- Datum: joint face with the motor housing, and shaft axis; rearward positive. Connectors stand on the −X side.
- Housing: 89.4 mm square with relieved corners; bore 81, 8 mm deep, sealed by a 78 × 1.5 mm O-ring on this part's spigot; M4 threads at radius 47, at 30°, 120°, 240°, 330°; dowels 3 mm at (23.3, ±40), which also locate the cover.
- Bearing: 15 × 35 × 11, from −15 to −4 mm, fitted from behind, free to slide. A 1 mm high wave spring and 1 mm shim push it forward with 90 N; this part takes the reaction.
- Brake: back face at −16 mm, centring bore 41; M4 screws at radius 32, at 0°, 120°, 240°.
- Rear face at +4 mm: cover screws M4, radius 35, at 45° to the axes; encoder arm M3, radius 30, at ±65°; earth screw M3, radius 32, at 150°. Encoder screw heads reach 1.7 mm forward of it within radius 22.
- Three snap-in sockets at X = −31, together 7 × 16.2 mm.
- Cover's connector side: 74 mm wide at X = −44.7.
- Loads: 140 N at the bearing, 5.9 N m from the brake.
- 5,000 a year.

One plate has to serve bearing, brake, encoder, cover and wiring, each at its own height. Die-cast A380 forms all those bosses at once; turning and drilling finish the faces, seats and holes.

The plate is 4 mm thick. A central hub carries the bearing bore, 35.02 mm and without a shoulder, so that the outer ring can slide. A circlip groove behind the shim takes the spring's push.

Three posts reach forward to −16 mm for the brake, tied to the hub by 3 mm ribs. At 32 mm radius each sees 5,900/(3 × 32) = 61 N. The hub's nose, 40.95 mm, centres the brake.

Threads would be too short in 4 mm, so 8.5 mm bosses lengthen them toward the front. A 46 mm recess, 2.5 mm deep, clears the encoder's screw heads, and a shallower one lets its arm flex. One tapered slot passes all three sockets. The outline fills two corners to meet the cover's connector side.

The model, in CadQuery:

```python
"""Rear shield, drawn from its joint face with the housing.

REAR_BEARING_Z, REAR_SEAT_Z, REAR_CLIP_Z, HOUSING_END and BRAKE_BACK count from the motor's mounting face, 151 mm in front of the joint face.
"""

from itertools import combinations
from math import cos, dist, radians, sin, tan
import cadquery as cq

SIDE = 89.4
HALF = SIDE / 2
STOCK = 0.5  # left on die castings wherever they are machined
DRAFT, CORE_DRAFT = 1.5, 3
LEAD_IN = 0.5
PITCH = {3: 0.5, 4: 0.7, 5: 0.8}
CLEARANCE = {3: 3.4, 4: 4.5}
TIE_R = 47
REAR_TIES = (30, 120, 240, 330)
REAR_DOWELS = ((23.3, 40), (23.3, -40))
DOWEL_TIGHT = 2.98
SPIGOT_D = 80.95
RING_ROOT = 78.6
RING_GROOVE = 2
RING_AT = 2
REAR_BEARING = (15, 35, 11)
REAR_BEARING_Z = 136
REAR_SEAT_D = 35.02
REAR_CLIP = (37, 1.5, 1.6)
WAVE = (28.5, 34.6, 1)
REAR_SHIM = (25, 34.9, 1)  # DIN 988, its thickness picked to give the wave spring its fitted height
REAR_SEAT_Z = REAR_BEARING_Z + REAR_BEARING[2]
HOUSING_END = 151
RELIEF, RELIEF_WEB, RELIEF_R, EDGE_R = 28, 34, 6, 1  # the housing's corner reliefs, which clear the washers of the motor's M6 mounting screws
BRAKE_BACK = 135
BRAKE_R = 32
BRAKE_PILOT = (41, 2)
BRAKE_SCREWS = (0, 120, 240)
REAR_T, SEAT_W = 4, 74
REAR_SPIGOT_L, REAR_SPIGOT_BORE, REAR_HUB_D, NOSE_L, BORE_CORES_MEET = 7, 73.5, 43.5, 1.5, -8
PAD_Z, PAD_D, PAD_THREAD, REAR_RIB = BRAKE_BACK - HOUSING_END, 8.5, 13.5, 3
REAR_RECESS, FLEX_RECESS = (46, 2.5), (51, 0.7)  # diameter and depth
REAR_BOSS_D, REAR_BOSS_L, REAR_THREAD = 8.5, 8.5, {3: 6.5, 4: 8}
EARTH_R, EARTH_ANGLE = 32, 150
SOCKET_X = -31
SOCKET_W = 7
SOCKETS = (4.6, 7), (-1.5, 5), (-6.1, 4)  # place along Y and length
ARM_LINK = 1.5
ARM_SLOT = 1.2
ARM_TAB = 7
ARM_HALF = (14.5, 20)
ARM_OUT_R = 30
ARM_OUT = (65, 295)
COVER_R = 35
COVER_SCREWS = (45, 135, 225, 315)


def polar(r, angle):
    return r * cos(radians(angle)), r * sin(radians(angle))


def circle_of(r, angles, z=0):
    return [(*polar(r, a), z) for a in angles]


def slope(angle):
    return tan(radians(angle))


def mirrored(half):
    return half + [(x, -y, *r) for x, y, *r in reversed(half)]


def outline(points):
    """A closed outline; a third number rounds that corner."""
    corners = [p[:2] for p in points]
    sketch = cq.Sketch().polygon(corners + corners[:1])
    for x, y, *r in points:
        if r:
            sketch = sketch.vertices(cq.selectors.NearestToPointSelector((x, y, 0))).fillet(r[0]).reset()
    return sketch


def turned(points):
    """Half a section, radius and Z, revolved about the axis."""
    return cq.Workplane("XZ").placeSketch(outline(points)).revolve(360, (0, 0, 0), (0, 1, 0))


def drafted(length, width, amount, taper, corner=0):
    """A block from the origin along Z, narrowing by the taper on every side."""
    inset = abs(amount) * slope(taper)
    start = cq.Sketch().rect(length, width)
    end = cq.Sketch().rect(length - 2 * inset, width - 2 * inset)
    if corner:
        start = start.vertices().fillet(corner).reset()
        end = end.vertices().fillet(corner - inset).reset()
    return cq.Workplane("XY").placeSketch(start, end.moved(cq.Location((0, 0, amount)))).loft()


def placed(shape, places):
    return cq.Workplane(obj=cq.Compound.makeCompound([shape.moved(p) for p in places]))


def tap_drill(d, thread):
    """Diameter and full depth of the hole under a thread."""
    return d - PITCH[d], thread + 3.5 * PITCH[d]


def tapped_hole(d, thread):
    """Runs from the origin toward +Z, with its mouth and the drill's point."""
    core, deep = tap_drill(d, thread)
    return turned([(0, 0), (d / 2 + 0.2, 0), (d / 2, 0.2), (d / 2, thread), (core / 2, thread), (core / 2, deep), (0, deep + core / 2 / slope(59))]).val()


def upward(places):
    return [cq.Location(p) for p in places]


def downward(places):
    return [cq.Location(p, (1, 0, 0), 180) for p in places]


def spigot(face, length, way):
    """The turned spigot of a shield, from the joint face to its end, with O-ring groove and lead-in."""
    r, root = SPIGOT_D / 2, RING_ROOT / 2
    steps = [(r, 0), (r, RING_AT), (root, RING_AT), (root, RING_AT + RING_GROOVE), (r, RING_AT + RING_GROOVE), (r, length - 1), (r - LEAD_IN, length)]
    return [(x, face + way * z) for x, z in steps]


def body_corner(half=HALF):
    return [(half, RELIEF, EDGE_R), (RELIEF_WEB, RELIEF, RELIEF_R), (RELIEF, RELIEF_WEB, RELIEF_R), (RELIEF, half, EDGE_R)]


def rear_outline():
    """The housing's section, filled out to the connector seat."""
    corner, seat = body_corner(), SEAT_W / 2
    return mirrored(corner + [(-RELIEF, HALF, EDGE_R), (-RELIEF, seat, 2 * EDGE_R), (-HALF, seat, EDGE_R)])


REAR_BOSSES = circle_of(COVER_R, COVER_SCREWS) + circle_of(ARM_OUT_R, ARM_OUT) + circle_of(EARTH_R, [EARTH_ANGLE])
NOSE_D = BRAKE_PILOT[0] - 0.05


def rear_casting():
    bore, hub, nose, core = REAR_BEARING[1] / 2 - STOCK, REAR_HUB_D / 2, PAD_Z - NOSE_L - STOCK, slope(CORE_DRAFT)
    floor = REAR_T - REAR_RECESS[1]
    casting = cq.Workplane("XY", origin=(0, 0, -STOCK)).placeSketch(outline(rear_outline())).extrude(REAR_T + 2 * STOCK, taper=DRAFT)
    casting = casting.union(turned([
        (0, nose), (hub - 0.5, nose), (hub, -3, 1), (hub + 4, -STOCK, 1), (REAR_SPIGOT_BORE / 2 - REAR_SPIGOT_L * core, -STOCK, 0.8), (REAR_SPIGOT_BORE / 2, -REAR_SPIGOT_L),
        (SPIGOT_D / 2 + STOCK, -REAR_SPIGOT_L), (SPIGOT_D / 2 + STOCK + 0.2, 0), (0, 0)]))
    # Three pads for the brake, each tied to the hub by a rib
    pad_l = STOCK - PAD_Z
    pad = cq.Solid.makeCone(PAD_D / 2, PAD_D / 2 + pad_l * slope(DRAFT), pad_l)
    casting = casting.union(placed(pad, upward(circle_of(BRAKE_R, BRAKE_SCREWS, -pad_l))))
    rib = drafted(BRAKE_R - hub, REAR_RIB, -PAD_Z - 2, -DRAFT).val()
    casting = casting.union(placed(rib, [cq.Location((0, 0, PAD_Z + 2), (0, 0, 1), a) * cq.Location(((hub + BRAKE_R) / 2 - 2, 0, 0)) for a in BRAKE_SCREWS]))
    # Bosses under the threads of the cover, the torque arm and the earth screw
    boss = cq.Solid.makeCone(REAR_BOSS_D / 2 - 0.5, REAR_BOSS_D / 2, REAR_BOSS_L, pnt=cq.Vector(0, 0, -REAR_BOSS_L))
    casting = casting.union(placed(boss, upward(REAR_BOSSES)))
    # Webs between bosses that stand close together, and out to the spigot
    posts = REAR_BOSSES + circle_of(BRAKE_R, BRAKE_SCREWS)
    pairs = [(a, b) for a, b in combinations(posts, 2) if dist(a, b) < 1.3 * REAR_BOSS_D]
    for a, b in pairs + [(a, (cq.Vector(*a).normalized() * (REAR_SPIGOT_BORE / 2 + 1)).toTuple()) for a in posts[len(COVER_SCREWS):]]:
        start, end = cq.Vector(*a), cq.Vector(*b)
        middle = (start + end) * 0.5 + cq.Vector(0, 0, 1 - REAR_SPIGOT_L)
        web = drafted(dist(a, b), REAR_RIB + 1 if a in REAR_BOSSES else PAD_D - 1.5, REAR_SPIGOT_L - 0.7, -CORE_DRAFT).val()
        casting = casting.union(placed(web, [cq.Location(cq.Plane(middle, end - start, cq.Vector(0, 0, 1)))]))
    # The bearing bore, cored from both ends, and the recess behind it
    casting = casting.cut(turned([
        (0, nose), (bore + 0.2, nose), (bore - 0.3, BORE_CORES_MEET), (bore + 0.2, floor), (REAR_RECESS[0] / 2, floor, 0.8), (REAR_RECESS[0] / 2 + 0.3, REAR_T - FLEX_RECESS[1]),
        (FLEX_RECESS[0] / 2, REAR_T - FLEX_RECESS[1]), (FLEX_RECESS[0] / 2 + 0.2, REAR_T + STOCK), (0, REAR_T + STOCK)]))
    # The recess widens under the torque arm's outer links
    x, y = polar(ARM_OUT_R, ARM_OUT[0])
    length = x - ARM_TAB / 2 + ARM_HALF[0] + ARM_SLOT
    widening = drafted(length, 2 * (y + ARM_LINK / 2 + ARM_SLOT), -FLEX_RECESS[1] - STOCK, 3 * CORE_DRAFT, 2)
    casting = casting.cut(widening.translate((x - ARM_TAB / 2 - length / 2, 0, REAR_T + STOCK)))
    # One slot takes the three sockets: each passes through it turned crosswise, flanges and all, and then snaps in from behind
    slot = drafted(SOCKET_W + 0.9, sum(length + 0.1 for _, length in SOCKETS) + 0.8, -REAR_T - 2, CORE_DRAFT + 1, 1.2)
    return casting.cut(slot.translate((SOCKET_X, 0, REAR_T + STOCK)))


REAR_CLIP_Z = REAR_SEAT_Z + WAVE[2] + REAR_SHIM[2]


def rear_bore():
    """Radius and Z of the bearing bore in the rear shield, from the front."""
    r, front, floor = REAR_SEAT_D / 2, PAD_Z - NOSE_L, REAR_T - REAR_RECESS[1]
    return [(r + 0.3, front), (r, front + 0.3), (r, floor - 0.3), (r + 0.3, floor)]


far, front, groove_end = SIDE, PAD_Z - NOSE_L, REAR_CLIP_Z + REAR_CLIP[1] - HOUSING_END
shield = rear_casting()
# Joint face, spigot, brake pads and pilot, and the bearing bore
shield = shield.cut(turned([
    (far, 0), *spigot(0, REAR_SPIGOT_L, -1), (SPIGOT_D / 2 - LEAD_IN, PAD_Z), (NOSE_D / 2, PAD_Z), (NOSE_D / 2, front + 0.3), (NOSE_D / 2 - 0.3, front),
    *rear_bore(), (0, rear_bore()[-1][1]), (0, front - 2), (far, front - 2)]))
shield = shield.cut(cq.Workplane("XY", origin=(0, 0, groove_end - REAR_CLIP[2])).circle(REAR_CLIP[0] / 2).extrude(REAR_CLIP[2]))
shield = shield.cut(cq.Workplane("XY", origin=(0, 0, REAR_T)).circle(far).extrude(REAR_T))
shield = shield.cut(cq.Workplane("XY").pushPoints(circle_of(TIE_R, REAR_TIES)).circle(CLEARANCE[4] / 2).extrude(far, both=True))
shield = shield.cut(cq.Workplane("XY").pushPoints(REAR_DOWELS).circle(DOWEL_TIGHT / 2).extrude(far, both=True))
shield = shield.cut(placed(tapped_hole(4, PAD_THREAD), upward(circle_of(BRAKE_R, BRAKE_SCREWS, PAD_Z))))
shield = shield.cut(placed(tapped_hole(4, REAR_THREAD[4]), downward(circle_of(COVER_R, COVER_SCREWS, REAR_T))))
shield = shield.cut(placed(tapped_hole(3, REAR_THREAD[3]), downward(circle_of(ARM_OUT_R, ARM_OUT, REAR_T) + circle_of(EARTH_R, [EARTH_ANGLE], REAR_T))))

result = shield
```
